A tricopter's tail motor leans from side to side on this pivot, which sits in a 6.1 mm bore, 43 deep, in the end of the boom. Measured from the boom's end, two M3 screws reach it from one side 11 and 36 mm inside; outside, two 4 x 9 x 4 bearings and the spacer between them fill the length from 2 to 16 mm, with inner rings 5.6 mm across that an M2 screw and washer must clamp. The motor stands 31 mm outside the boom and takes 50 N across the pivot in a hard landing; one is needed, for outdoor use.

The journal's root decides the steel. There 50 N x 29 mm on a 3.98 mm diameter makes 234 MPa before any stress raiser, which is already mild steel's yield, so I use 42CrMo4, plated against rust.

The shank is 6 mm bright bar left at size, 42 long, with two M3 cross holes tapped through it. They run sideways, so an up-and-down knock finds them near the neutral axis. Outside the boom a 5.4 mm shoulder, 2 long, meets the first bearing's inner ring and nothing else. The journal is 13.8 long under a 14 mm stack, so the washer presses on the rings and not on the spindle. The end is tapped M2, 6 deep. Apart from a chamfer on the shank, everything turned lies at one end.

The model, in CadQuery:

```python
"""Tilt spindle."""

import cadquery as cq

BOOM_END = -380
SPINDLE_D = 6
SPINDLE_IN = 42
SPINDLE_CHAMFER = 0.3
CROSS_SCREW_YS = (-369, -344)
TILT_GAP = 1
SHOULDER_D = 5.4
LIP = 1  # of the bearings' housing, between the gap and the first bearing
SHOULDER_L = TILT_GAP + LIP
JOURNAL_D = 3.98
END_THREAD = 6
END_HOLE = 7.5
BARREL_L = 15
SEAT_L = BARREL_L - LIP
JOURNAL_L = SEAT_L - 0.2


def turned(*profile):
    """A solid of revolution about z, from (radius, z) points."""
    return cq.Workplane("XZ").polyline(profile).close().revolve(360, (0, 0), (0, 1))


tip, shank, journal, edge = SHOULDER_L + JOURNAL_L, SPINDLE_D / 2, JOURNAL_D / 2, SPINDLE_CHAMFER
spindle = turned((0, -SPINDLE_IN), (shank - edge, -SPINDLE_IN), (shank, edge - SPINDLE_IN), (shank, 0), (SHOULDER_D / 2, shank - SHOULDER_D / 2),
                 (SHOULDER_D / 2, SHOULDER_L), (journal, SHOULDER_L), (journal, tip - edge), (journal - edge, tip), (0, tip))
end = cq.Workplane("XY", origin=(0, 0, tip))
spindle = (
    spindle
    .cut(end.circle(2 / 2).extrude(-END_THREAD))  # tapped M2
    .cut(end.circle(1.6 / 2).extrude(-END_HOLE))
)
cross_holes = (
    cq.Workplane("YZ")
    .pushPoints([(0, BOOM_END - y) for y in CROSS_SCREW_YS])
    .circle(3 / 2)  # tapped M3
    .extrude(SPINDLE_D, both=True)
)

result = spindle.cut(cross_holes)
```
